- Small plate on the front of a yellow acetal handle cover, to carry the seller's mark on a field at least 5 mm across.
- Sits at a spot where the cover is 3 mm thick at its crown. The cover's opening is moulded to suit this part.
- A flat steel plate closes the back of the cover after assembly, so the part may reach back to it but not beyond.
- Must not drop out, or be prised out by a fingernail, in years of pocket use; glue holds poorly on acetal.
- No working load; rain, sweat and sand.
- 60,000 a year.

Since glue is out, the part is held by its shape. It is a plug with a flange 9 mm across and 0.8 mm thick at the back, put in from behind. Once the steel plate is on, the flange cannot come out either way. The 7.6 mm body is a press fit in the cover, so it does not rattle before then.

Brass C260 is soft enough to be cold headed from wire in one blow, which raises the flange and coins the face together, and its own yellow goes with the cover's. It will tarnish, which does no harm here.

The plug is 3 mm high, to match the cover at the middle of its crown. The field for the mark is 6.4 mm across and sunk 0.2 mm, so the rim takes the rubbing. A 0.2 mm bevel on the rim leads the plug into the cover.

The model, in FreeCAD:

```python
"""Shield."""

import FreeCAD as App
import Part
from FreeCAD import Vector

COVER_T = 3
SHIELD_D = 7.6
SHIELD_FIELD = 6.4
SHIELD_RELIEF = 0.2
SHIELD_FLANGE_D = 9
SHIELD_FLANGE_T = 0.8


def turned(*profile):
    """A solid of revolution about z, from its (r, z) corners."""
    points = [Vector(r, 0, z) for r, z in profile]
    face = Part.Face(Part.makePolygon(points + points[:1]))
    return face.revolve(Vector(0, 0, 0), Vector(0, 0, 1), 360)


def shield_profile():
    """The (r, z) corners of a flanged plug whose field is coined down inside a rim; the rim's bevel leads it into the cover."""
    flange, r, field, floor = SHIELD_FLANGE_D / 2, SHIELD_D / 2, SHIELD_FIELD / 2, COVER_T - SHIELD_RELIEF
    return [(0, 0), (flange, 0), (flange, SHIELD_FLANGE_T), (r, SHIELD_FLANGE_T), (r, floor),
            (r - SHIELD_RELIEF, COVER_T), (field, COVER_T), (field, floor), (0, floor)]


result = turned(*shield_profile())
Part.show(result)
```
